- What it does: marks the tail of a small indoor drone, so that a pilot 5 m away can read its heading.
- Yearly need: 200,000, one per craft.
- Where it sits: on the flat top of an ABS canopy. Take that face as z = 0, the centreline as x = 0 and the nose toward -y; mm.
- Seat half width: 1.4 at y = -18.5, 3.3 at -11, 4.4 at -5, 5.2 at 3, 5.3 at 15 and 3.9 at the tail edge, y = 28.4. Overhanging the tail is allowed.
- Two 1.45 holes go through the 1.0 canopy wall at y = -3 and y = 14. The space below is free down to z = -4.
- Height: at most 12 above the seat.
- The joint is permanent.
- The craft may land upside down on this part after a fall from 1.5 m. Every gram up here counts against flight time.

Heading has to show from a distance, so the shape is lopsided: a low, narrow nose and two fins at the tail. The fins rise 5.2 mm, well inside the height allowed. They run from y = 10 to 31 at the root, so they overhang the tail by 2.6 mm. They taper from up to 1.7 mm thick at the root to 0.95 mm at the tip, which puts material where a landing on the fins bends them most.

It is injection moulded in ABS, hollow underneath with walls of about 1 mm to save weight. The body is 9.8 mm at its widest and stays inside the side edges of the seat.

Two 1.3 mm pegs pass through the canopy's holes. They are moulded straight, 1.3 mm longer than the wall is thick. Heat then forms that length into heads 2.3 mm across and 0.6 mm high. The joint needs no screws or glue, and the heads stay far above the z = -4 limit.

CAD program (CadQuery, mm):

```python
"""Spine."""

import cadquery as cq

SHELL = 1
SPINE_NOSE = (-17, 1.35, 0.45, 0.8, 0.9)
SPINE = [(-10.9, 2.65, 0.9, 1.1, 2.2), (-5, 3.85, 1.1, 1.5, 2.7), (2, 4.7, 1.2, 1.9, 2.85), (9, 4.9, 1.25, 2.1, 2.85),
         (16, 4.8, 1.25, 2.1, 2.6), (22.5, 4.45, 1.15, 2.1, 2.1), (29.2, 3.75, 0.9, 2.1, 1.4)]
KEEL_AXIS, KEEL = 1.3, [(-10, 0.7), (-4, 1.75), (3, 2.2), (11, 2.25), (16.5, 2.05), (19, 1.45), (20, 0.6)]   # y, radius
FIN_ROOT, FIN_ROOT_T = ((4.1, 10), (3.1, 31)), (1.15, 1.7)
FIN_TIP, FIN_TIP_T, FIN_H = ((3.55, 24.8), (3.35, 28.2)), 0.95, 5.2
SPINE_ROUND, SPINE_NOSE_ROUND = 0.7, 0.8
GATE_Y, GATE_BALL, GATE_DEEP = 9.3, 0.8, 0.25
STAKE_Y = (-3, 14)
STAKE_D = 1.3
STAKE_HEAD = (2.3, 0.6)


def both_sides(half):
    """A half outline (x > 0) completed by its mirror image."""
    return [*half, *((-x, y) for x, y in reversed(half) if x)]


def turned(points):
    """A solid of revolution about z through (radius, height) points."""
    return cq.Workplane("XZ").polyline(points).close().revolve(360, (0, 0), (0, 1))


def spine_section(y, half, side, back, top, wall=0.0):
    points = [(half - wall + 0.04 * bool(wall), -bool(wall)), (half - wall - 0.12, side - wall * 0.75), (back - wall * 0.3, top - wall)]
    wire = cq.Wire.makePolygon([cq.Vector(x, y, z) for x, z in both_sides(points)], close=True)
    if wall:
        return wire
    section = cq.Face.makeFromWires(wire)
    return section.fillet2D(SPINE_ROUND, [v for v in section.Vertices() if v.Z > 0.1]).outerWire()


def fin_plan(a, s, b, t):
    return [(a[0] - s / 2, a[1]), (a[0] + s / 2, a[1]), (b[0] + t / 2, b[1] - t), (b[0] + t * 0.4, b[1]),
            (b[0] - t * 0.05, b[1]), (b[0] - t / 2, b[1] - t)]


def spine_body(wall):
    """The outside at wall 0, else the room under it."""
    rows = [*SPINE[:-1], (SPINE[-1][0] - wall * 1.2, *SPINE[-1][1:])]
    nose = [(a + b) / 2 for a, b in zip(SPINE_NOSE, SPINE[0])] if wall else SPINE_NOSE
    keel = [(y, r - wall) for y, r in (KEEL[1:-1] if wall else KEEL)]
    back = (
        cq.Workplane("XY", origin=(0, 0, KEEL_AXIS))
        .spline([(r, y) for y, r in keel])
        .lineTo(0, keel[-1][0])
        .lineTo(0, keel[0][0])
        .close()
        .revolve(180, (0, 0), (0, -1))
    )
    body = (
        cq.Workplane(obj=cq.Solid.makeLoft([spine_section(*row, wall) for row in rows]))
        .union(cq.Workplane(obj=cq.Solid.makeLoft([spine_section(*nose, wall), spine_section(*rows[0], wall)], True)))
        .union(back)
    )
    if not wall:
        (root_front, root_rear), (tip_front, tip_rear) = FIN_ROOT, FIN_TIP
        fin = (
            cq.Workplane("XY")
            .polyline(fin_plan(root_front, FIN_ROOT_T[0], root_rear, FIN_ROOT_T[1])).close()
            .workplane(offset=FIN_H)
            .polyline(fin_plan(tip_front, FIN_TIP_T, tip_rear, FIN_TIP_T)).close()
            .loft(ruled=True)
        )
        plan = both_sides([(SPINE_NOSE[1] + 0.05, SPINE_NOSE[0] + 0.02), (SPINE[0][1] + 0.05, SPINE[0][0])])
        nose_plan = cq.Sketch().polygon([*plan, plan[0]]).vertices("<Y").fillet(SPINE_NOSE_ROUND).reset()
        nose_cut = (
            cq.Workplane("XY")
            .center(0, SPINE_NOSE[0])
            .rect(2 * SPINE[0][1], 2 * SPINE_NOSE_ROUND)
            .extrude(FIN_H)
            .cut(cq.Workplane("XY").placeSketch(nose_plan).extrude(FIN_H))
        )
        gate = (
            cq.Workplane("XY", origin=(0, GATE_Y, KEEL_AXIS + KEEL[3][1] + GATE_BALL - GATE_DEEP))
            .sphere(GATE_BALL, direct=(0, -1, 0))
        )
        body = body.union(fin).union(fin.mirror("YZ")).cut(nose_cut).cut(gate)
    return body


def stakes(staked):
    """Two pegs that pass through the canopy: with their heads, or straight as they are moulded."""
    r, (head_d, head_h) = STAKE_D / 2, STAKE_HEAD
    rim, crown = head_d / 2, head_d / 2 - 0.4
    spare = head_h * (rim ** 2 + rim * crown + crown ** 2) / (3 * r ** 2)
    end = [(rim, -SHELL), (crown, -SHELL - head_h), (0, -SHELL - head_h)] if staked else [(r, -SHELL - spare), (0, -SHELL - spare)]
    peg = turned([(0, KEEL_AXIS + 1.5), (r + 0.2, KEEL_AXIS + 1.5), (r + 0.15, 0), (r, 0), (r, -SHELL), *end])
    front, rear = (peg.translate((0, y, 0)) for y in STAKE_Y)
    return front.union(rear)


staked = True

outside, room, pegs = spine_body(0), spine_body(SHELL), stakes(staked)

result = outside.cut(room).union(pegs)
```
